The mains cord of a site heater enters through the rear wall of its sheet-metal base, under a round barrel.

Requirements, with y measured down the wall from the top edge of the base's sides:

- The side walls lean 20.5° outward toward the floor. Their inner faces stand 61 mm from the centre line at the top and 88 mm at y 74.
- On each side, the rear edge leans 6° from square to the barrel's axis, with its lower end farther back. The rear wall lies flush with these edges.
- Each side has two holes for 3.2 mm rivets, 24 mm apart, 6 mm in from its rear edge. They lie 40.5 and 64.5 mm from its top edge, measured down the side.
- The barrel has a radius of 100 mm, and its axis lies 80 mm above y 0.
- A cord gland with M16 thread sits at y 50, 10 mm off centre; its nut is 22 mm across.
- People drag the heater by its cord: 150 N, straight out.
- Nothing may reach below y 77.
- Damp building sites; 50,000 pieces a year.

The cord's pull sets the shape, since a flat thin sheet would bow at the gland. I keep 0.8 mm DC01 steel and fold three edges forward instead of using thicker sheet. The two side flanges, 11 mm deep, follow the leaning walls and take the rivets in 3.4 mm holes. The bottom flange is 150 mm wide and 15 mm deep. It lies some 25 mm below the gland and stiffens the long lower edge, which no neighbour holds.

The top edge is cut to a radius of 102 mm, so the barrel clears it by about 2 mm. The gland's hole is 16.3 mm.

The side flanges stop 3.5 mm above the lower corners. The bottom fold ends some 12 mm short of each corner, so they do not run into it. A progressive die cuts the panel and folds its sides; the bottom flange follows on the brake. Powder coat then covers the cut edges. The 150 N pull is still to be tested.

The model, in OpenSCAD:

```openscad
/*
Rear panel.

y is 0 at the top edge of the base's sides and runs up the wall, so the brief's y 50 is -50 here.
The outer face lies at z = 0, and the flanges fold toward -z, which is forward.
*/

$fn = 96;
eps = 0.01;

T = 0.8;
SIDE_T = 1.2;
BEND_R = 0.8;
RIVET_HOLE = 3.4;
BARREL_R = 100;
BASE_X = [-170.5, -353.5];
SPLAY = 20.5;
LEAN = 6;
SEAT_ANGLE = 41.5;
SEAT_SCREW = 7;
REAR_RIVETS = [-40.5, -64.5];
EDGE = 6;
TAB = 13;
REAR_Y = [-74.5, -5];
REAR_FLANGE = 150;
GLAND_AT = [-10, -50];
NECK_D = 16;

function polar(r, angle) = [r * cos(angle), r * sin(angle)];
function slope(angle) = tan(angle);

CORNER = polar(BARREL_R + SIDE_T / 2, SEAT_ANGLE - 90) - polar(SEAT_SCREW, SEAT_ANGLE);
SIDE_RIVETS = [for (y = REAR_RIVETS) [BASE_X[1] + y * slope(LEAN) + EDGE, y]];

tilt = atan(slope(LEAN) / cos(SPLAY)); // the panel's lean, square to its width

// the base side's outer face, seen from the panel, z outward
module side() {
    rotate([tilt - 90, 0, 0])
        rotate([0, 0, 90])
            translate([-BASE_X[1], -CORNER.x, 0])
                rotate([90 - SPLAY, 0, 0])
                    translate([0, 0, SIDE_T / 2])
                        children();
}

// Folds a flange down from the edge a-b, which has the sheet on its left and its top face at z = 0.
module flange(a, b, angle, leg, t = T, r = BEND_R) {
    function bend(radius, turn) = [radius * sin(turn), radius * cos(turn) - r - t];

    along = b - a;
    length = leg - (r + t) * slope(angle / 2);
    down = length * [cos(angle), -sin(angle)];
    steps = 24;

    translate([b.x, b.y, 0])
        rotate([90, 0, atan2(along.y, along.x) - 90])
            linear_extrude(norm(along))
                polygon(concat(
                    [[-eps, 0]],
                    [for (i = [0 : steps]) bend(r + t, angle * i / steps)],
                    [bend(r + t, angle) + down, bend(r, angle) + down],
                    [for (i = [steps : -1 : 0]) bend(r, angle * i / steps)],
                    [[-eps, -t]]
                ));
}

normal = [cos(SPLAY), sin(SPLAY) * cos(tilt), sin(SPLAY) * sin(tilt)]; // of the base's side
angle = acos(normal.z);
reach = cos(SPLAY) * CORNER.x - SIDE_T / 2 - (BEND_R + T) * (1 - normal.z);

function edge(y) = [(reach - normal.y * y) / normal.x, y];

y0 = REAR_Y[0];
y1 = REAR_Y[1];

module rivet_holes() {
    side()
        for (p = SIDE_RIVETS)
            translate([p.x, p.y, -4])
                cylinder(h = 4, d = RIVET_HOLE);
}

module half_panel() {
    difference() {
        union() {
            translate([0, 0, -T])
                linear_extrude(T)
                    polygon([[-eps, y0], edge(y0), edge(y1), [-eps, y1]]);
            flange(edge(y0 + 3.5), edge(y1), angle, TAB - 2);
        }
        rivet_holes();
    }
}

module panel() {
    // half of the panel with its side flange, then the other half
    half_panel();
    mirror([1, 0, 0]) half_panel();

    flange([-REAR_FLANGE / 2, y0], [REAR_FLANGE / 2, y0], 90, TAB + 2); // takes a pull on the cord
}

module barrel() {
    translate([0, -CORNER.y, -1])
        cylinder(h = 1 + eps, r = BARREL_R + 2, $fn = 360);
}

module gland() {
    translate([GLAND_AT.x, GLAND_AT.y, -4])
        cylinder(h = 4 + eps, d = NECK_D + 0.3);
}

difference() {
    panel();
    barrel();
    gland();
}
```
